- Roll control surface in the port wing of a 1.3 m model aeroplane.
- Datum: middle of the hinge line, on the flat that takes the hinge tape.
- The wing's cut-out is 273.2 long. Its front face stands 0.35 ahead of the hinge line and leans forward 10.5° going up.
- To continue the wing's section: 8 above and 1.6 below the datum at the hinge, with the trailing edge 39 aft.
- Tape: 16 wide, centred on the hinge line, 0.3 thick. A second strip folds up into the gap.
- Control horn at mid-length: foot 14 wide, from 9 to 22 aft, 1.5 thick; tang 1.6 wide, from 11 to 18 aft, 4.4 high.
- Travel 20° each way; a stalled servo applies 0.18 N·m.
- If foam is chosen, the shop's weighs 150 g/l and fills no wall under about 3 mm.
- 6,000 a year, flown outdoors.

With only 8 mm of height at the front there is nothing worth coring, so the surface is solid moulded bead foam. It weighs about 9 g.

Its front face starts 0.35 mm behind the hinge line and leans aft 10.5°. With the wing's face that makes a 21° vee, enough for 20° of upward travel, and a 0.7 mm gap that takes two thicknesses of tape. The underside is cut flat to the hinge line for 8.5 mm, which gives the 16 mm tape its seat on this side.

A recess takes the horn's foot. The tang's slot goes right through: about 5.5 mm of foam stands there, and a blind slot would leave 1.1 mm over the tang, which wouldn't fill. The surface is 270 long, for 1.6 mm clearance at each end. The trailing edge is 3.2 mm thick for the same reason as the slot.

CAD program (CadQuery, mm):

```python
"""Left aileron."""

import math
import cadquery as cq

GLUE = 0.1  # bond line round whatever is let into the foam
WING = [(0, 0, 242, 27), (90, 0, 242, 27), (180, 0, 242, 27), (280, 4, 240, 26), (380, 17, 238, 24), (430, 32, 238, 22), (480, 51, 237, 19),
        (515, 66, 237, 16), (545, 86, 233, 13), (566, 112, 223, 10), (576, 137, 210, 7), (581, 164, 195, 4.5)]
INCIDENCE, DIHEDRAL, UPSWEEP_FROM, UPSWEEP = 1.9, 0.7, 470, 15
WING_FOIL = ([(0, 0.36), (0.15, 1), (0.45, 0.92), (0.72, 0.33)], [(0, -0.26), (0.12, -0.4), (0.4, -0.24), (0.7, -0.12)])
TRAILING_EDGE = 3.2  # the thinnest foam that fills
AILERON_MID, AILERON_L, AILERON_Y, AILERON_LAND = 316, 270, 200, -1.2  # both ailerons alike
TAPE_W = 16
HINGE_GAP = 0.7
HINGE_VEE = 10.5
HORN_FOOT = (9, 22)
HORN_FOOT_W = 14
HORN_TANG = (11, 18)


def tan(angle):
    return math.tan(math.radians(angle))


def between(x, y, z):
    """A block between two values on each axis."""
    return cq.Workplane("XY").box(x[1] - x[0], y[1] - y[0], z[1] - z[0], centered=False).translate((x[0], y[0], z[0]))


def side_profile(points, x0, x1):
    """A polygon in Y and Z, carried across from x0 to x1."""
    return cq.Workplane("YZ", origin=(x0, 0, 0)).polyline(points).close().extrude(x1 - x0)


def faired(rows, count):
    """Rows at even steps, on curves that pass through the given ones and never overshoot them."""
    steps = [math.hypot(b[0] - a[0], max(abs(v - u) for u, v in zip(a[1:4], b[1:4]))) for a, b in zip(rows, rows[1:])]
    rates = [[(v - u) / h for u, v in zip(a, b)] for a, b, h in zip(rows, rows[1:], steps)]
    slopes = [rates[0], *([2 * p * q / (p + q) if p * q > 0 else 0 for p, q in zip(a, b)] for a, b in zip(rates, rates[1:])), rates[-1]]
    out = []
    for i in range(count):
        s, k = i * sum(steps) / (count - 1), 0
        while k < len(steps) - 1 and s > steps[k]:
            s, k = s - steps[k], k + 1
        t, h = s / steps[k], steps[k]
        out.append([(1 + 2 * t) * (1 - t) ** 2 * a + t * (1 - t) ** 2 * h * p + t * t * (3 - 2 * t) * b + t * t * (t - 1) * h * q
                    for a, b, p, q in zip(rows[k], rows[k + 1], slopes[k], slopes[k + 1])])
    return out


def foil_section(x, nose, tail, thickness, foil, height):
    """An aerofoil across X, on the chord line that height gives."""
    def point(along, rise):
        y = nose + along * (tail - nose)
        return cq.Vector(x, y, height(x, y) + rise)
    ends = point(1, TRAILING_EDGE / 2), point(1, -TRAILING_EDGE / 2)
    sides = [cq.Edge.makeBezier([point(0, 0), *(point(a, r * thickness + math.copysign(a * a * TRAILING_EDGE / 4, r)) for a, r in side), end])
             for side, end in zip(foil, ends)]
    return cq.Wire.assembleEdges([*sides, cq.Edge.makeLine(*ends)])


def chord_height(x, y):
    return x * tan(DIHEDRAL) - y * tan(INCIDENCE) + UPSWEEP * (max(x - UPSWEEP_FROM, 0) / (WING[-1][0] - UPSWEEP_FROM)) ** 2.5


def wing_skin():
    return cq.Solid.makeLoft([foil_section(*row, WING_FOIL, chord_height) for row in faired(WING, 60)])


AILERON_HINGE = cq.Location(
    cq.Vector(AILERON_MID, AILERON_Y, chord_height(AILERON_MID, AILERON_Y) + AILERON_LAND), cq.Vector(0, 1, 0), -DIHEDRAL)


def hinge_side():
    """All that lies aft of a hinge, whose faces open upward in a vee."""
    lean, gap = 20 * tan(HINGE_VEE), HINGE_GAP / 2
    return side_profile([(gap, -20), (gap, 0), (gap + lean, 20), (90, 20), (90, -20)], -200, 200)


def tape_groove(length):
    return between((-length / 2, length / 2), (-TAPE_W / 2 - 0.5, TAPE_W / 2 + 0.5), (-20, 0))


AILERON_SPAN = (AILERON_MID - AILERON_L / 2, AILERON_MID + AILERON_L / 2)


def make_left_aileron():
    """The aileron, with its hinge line along X through the origin."""
    blank = cq.Workplane(obj=wing_skin()).intersect(between(AILERON_SPAN, (0, 300), (-40, 40)))
    return (
        cq.Workplane(obj=blank.val().moved(AILERON_HINGE.inverse))
        .intersect(hinge_side())
        .cut(tape_groove(400))
        .cut(between((-HORN_FOOT_W / 2 - 0.3, HORN_FOOT_W / 2 + 0.3), (0, HORN_FOOT[1] + 0.3), (-20, 0)))
        .cut(between((-1, 1), (HORN_TANG[0] - GLUE, HORN_TANG[1] + GLUE), (-1, 20)))
    )


result = make_left_aileron()
```
